- Closes the left side of a mowing robot's body against mud and stones from the track beside it. 150 a year.
- Positions are (distance forward of the track's rear, height above ground), in mm.
- Lies on the frame's outer face. The track runs 23 mm further out.
- M6 threads in the frame: (500, 345), (960, 345), (1250, 345), (85, 320), (85, 580), (319, 450), (319, 580), (810, 450), (810, 580).
- A drive housing with a 124 mm round flange comes through at (180, 549).
- The end cover's back is at 32. The nose's outer face is at 1302 up to height 498; from there it slopes back at 40 degrees.
- A belly pan with its underside at 140 starts at 183. A frame pad blocks the way from 292 to 346, below height 220. Above the pad, a leg of the frame fills 299 to 339, its face flush with the frame's.
- A hood overlaps everything above 500, except at a 134 mm wide notch round the drive housing, which reaches up to 616.

Nothing leans on this wall, so 2 mm aluminium on nine screws is enough, and it is thin beside a track only 21 mm away.

The outline follows the neighbours. The front edge runs up with the nose and back along its 40 degree slope. The top stops at 650, well under the hood's overlap. The lower edge is at 262, except for a tongue from 183 to 289 that drops to 140. It covers the side of the belly pan and stops 3 mm short of the frame pad. Above the pad, a tongue that ended at 289 all the way up would leave a hole 10 mm wide and 42 mm high beside the frame's leg, and the track could throw mud and stones through it into the body. So from height 217 the tongue's front edge slopes up at 45 degrees to (334, 262), across the leg's face. It passes the pad's corner, which is rounded to 8 mm, with 3 mm to spare, and rises clear of the weld along the pad's top. At the leg's edge the gap over the pad is 7 mm high: grit can still get in there, but no larger stone.

A 126 mm hole clears the drive housing's flange, so the housing can be unbolted with the wall in place. At the rear, one flange turns 22 mm inward. It lies against the end cover's back and closes that corner.

The sheet is laser-cut and bent once. Its edges are brushed to a 0.3 mm break in the flat, since hands meet them in service.

The model, in CadQuery:

```python
"""Left wall."""

import math
import cadquery as cq

CLEAR = {3: 3.2, 4: 4.5, 5: 5.5, 6: 6.6, 8: 9, 10: 11, 16: 17}  # clearance holes
EDGE_BREAK = 0.3  # brushed onto the cut edges of the sheets that a hand meets


def tan(degrees):
    return math.tan(math.radians(degrees))


CARCASS = 19
LUG_H = 15
WHEEL_R = 128
AXLE_Z = WHEEL_R + CARCASS + LUG_H
SPROCKET_Y, SPROCKET_Z = 180, 549
TUBE = (40, 3, 5)
FLANGE_W, FLANGE_H = 54, 116
CROSS_Y = (319, 1006)
RAIL_Z = 345
POSTS_Y = (85, CROSS_Y[0], 810)
NOSE_Y = 1300
WALL_SCREWS_RAIL, WALL_SCREWS_POST, WALL_SCREWS_REAR = (500, 960, 1250), (450, 580), (320, 580)
HOUSING_FLANGE = 124
SKIN = 2
COVER_Y = 30
HOOD_Z = 720
KNEE_Y = 1040
RAKE = 40
NOSE_Z = HOOD_Z - SKIN - (NOSE_Y + SKIN - KNEE_Y) * tan(RAKE)
WALL_FROM, WALL_TO, WALL_FLANGE = 262, 650, 22
PAN_Y, PAN_T = 185, 2
PAN_Z = AXLE_Z - TUBE[0] / 2

WALL_SCREWS = [(y, RAIL_Z) for y in WALL_SCREWS_RAIL] + [(POSTS_Y[0], z) for z in WALL_SCREWS_REAR] + [(y, z) for y in POSTS_Y[1:] for z in WALL_SCREWS_POST]

rear, nose, notch = COVER_Y + 3 * SKIN, NOSE_Y + SKIN, CROSS_Y[0] - FLANGE_W / 2 - 3
slope = AXLE_Z + FLANGE_H / 2 - 3  # from this height the edge rises at 45 degrees, past the frame pad's round corner and over the leg
outline = [
    (rear, WALL_FROM),
    (PAN_Y - PAN_T, WALL_FROM),
    (PAN_Y - PAN_T, PAN_Z - PAN_T),
    (notch, PAN_Z - PAN_T),
    (notch, slope),
    (notch + WALL_FROM - slope, WALL_FROM),
    (nose, WALL_FROM),
    (nose, NOSE_Z),
    (nose - (WALL_TO - NOSE_Z) / tan(RAKE), WALL_TO),
    (rear, WALL_TO),
]

# A bend and a plain flange; the inside radius is one thickness
inner, outer = SKIN, 2 * SKIN
diagonal = math.sqrt(0.5)
flange = (
    cq.Workplane("XY", origin=(0, 0, WALL_FROM))
    .moveTo(-SKIN, rear)
    .threePointArc((SKIN - outer * diagonal, rear - outer * diagonal), (SKIN, rear - outer))
    .lineTo(WALL_FLANGE - SKIN, rear - outer)
    .lineTo(WALL_FLANGE - SKIN, rear - inner)
    .lineTo(SKIN, rear - inner)
    .threePointArc((SKIN - inner * diagonal, rear - inner * diagonal), (0, rear))
    .close()
    .extrude(WALL_TO - WALL_FROM)
)

wall = cq.Workplane("YZ").polyline(outline).close().extrude(-SKIN).union(flange)


def is_cut_edge(edge):
    """Where the sheet's two faces meet its outline at a square corner."""
    if edge.geomType() != "LINE":
        return True
    center = edge.Center()
    beside_bend = center.x < SKIN + 0.01 and center.y < rear + 0.01
    return edge.Length() > SKIN + 0.01 and not beside_bend


wall = wall.edges().filter(is_cut_edge).chamfer(EDGE_BREAK)

housing_hole = cq.Workplane("YZ").center(SPROCKET_Y, SPROCKET_Z).circle((HOUSING_FLANGE + 2) / 2).extrude(-SKIN)
screw_holes = cq.Workplane("YZ").pushPoints(WALL_SCREWS).circle(CLEAR[6] / 2).extrude(-SKIN)

result = wall.cut(housing_hole).cut(screw_holes)
```
